Six 5 mm cables leave an electronics box through its front wall, and their fitted 9 mm plugs must pass without being taken off. The aluminium wall is 110 mm high and about 336 mm wide inside. It has notches that are open at the top and end 77 mm above the base. From the wall's middle they span -106 to -92, 2 to 37, 53 to 67, 83 to 97 and 113 to 127 mm. The cables cross at -99, 9, 30, 60, 90 and 120 mm, 84 mm above the base, and a lid closes the top. Design the part that fills the notches round the cables and keeps these off the metal edges. It lives in a vibrating vehicle, inside a closed hull; 100 a year.

Ordinary grommets would have to be threaded over the plugs. A strip of soft rubber behind the notches, slit from the top, lets each cable be pressed down into place with its plug on.

I cut it from 3 mm self-adhesive EPDM sheet, which is stiff enough to stand behind the openings and bends aside for a cable. One strip 326 mm long covers all five notches and leaves 5 mm at each end of the wall. It runs from the wall's top down to 67 mm, so it laps 10 mm below the notches for the adhesive to hold.

Each cable has a 6 mm hole, 4 mm away from the nearest metal edge, and a 1.5 mm slit above it. The hole is 1 mm larger than the cable, so the comb guides and screens but doesn't seal or grip; cable ties must take any pull. The lower corners have a 3 mm radius, so they don't start to peel. A laser cuts the whole outline without a die, which suits 100 a year.

The part in CadQuery (millimetres):

```python
"""Front control comb."""

import cadquery as cq

BOX = (340, 225, 110)
SIGNAL_PORT = 6
SIGNAL_H = 84
COMB_T, COMB_L, COMB_SLIT, COMB_LAP, NOTCH_RIM = 3, 326, 1.5, 10, 4  # a slit rubber comb behind open notches takes the cables from above, plugs and lugs on
BOARD_AT = (-45, 42)
BOARD_PLUGS = {"right lamp": (-54, -32), "left lamp": (54, -32)}
SWITCH_PLUGS = {"right pod": (30, -64), "thermal": (60, -64), "driving": (90, -64), "left pod": (120, -64)}
PLUGS = {name: (x + BOARD_AT[0], y + BOARD_AT[1]) for name, (x, y) in BOARD_PLUGS.items()} | SWITCH_PLUGS  # in the control box's frame
FRONT_PORTS = ("right lamp", "left lamp", "right pod", "thermal", "driving", "left pod")

row = [PLUGS[name][0] for name in FRONT_PORTS]
low = SIGNAL_H - SIGNAL_PORT / 2 - NOTCH_RIM - COMB_LAP

strip = (
    cq.Workplane("XY")
    .moveTo(0, (low + BOX[2]) / 2)
    .rect(COMB_L, BOX[2] - low)
    .extrude(COMB_T)
    .edges("|Z")
    .edges("<Y")
    .fillet(3)
)

holes = (
    cq.Workplane("XY")
    .pushPoints([(x, SIGNAL_H) for x in row])
    .circle(SIGNAL_PORT / 2)
    .extrude(COMB_T)
)
slits = (
    cq.Workplane("XY")
    .pushPoints([(x, SIGNAL_H + BOX[2] / 2) for x in row])
    .rect(COMB_SLIT, BOX[2])
    .extrude(COMB_T)
)

result = strip.cut(holes).cut(slits)
```
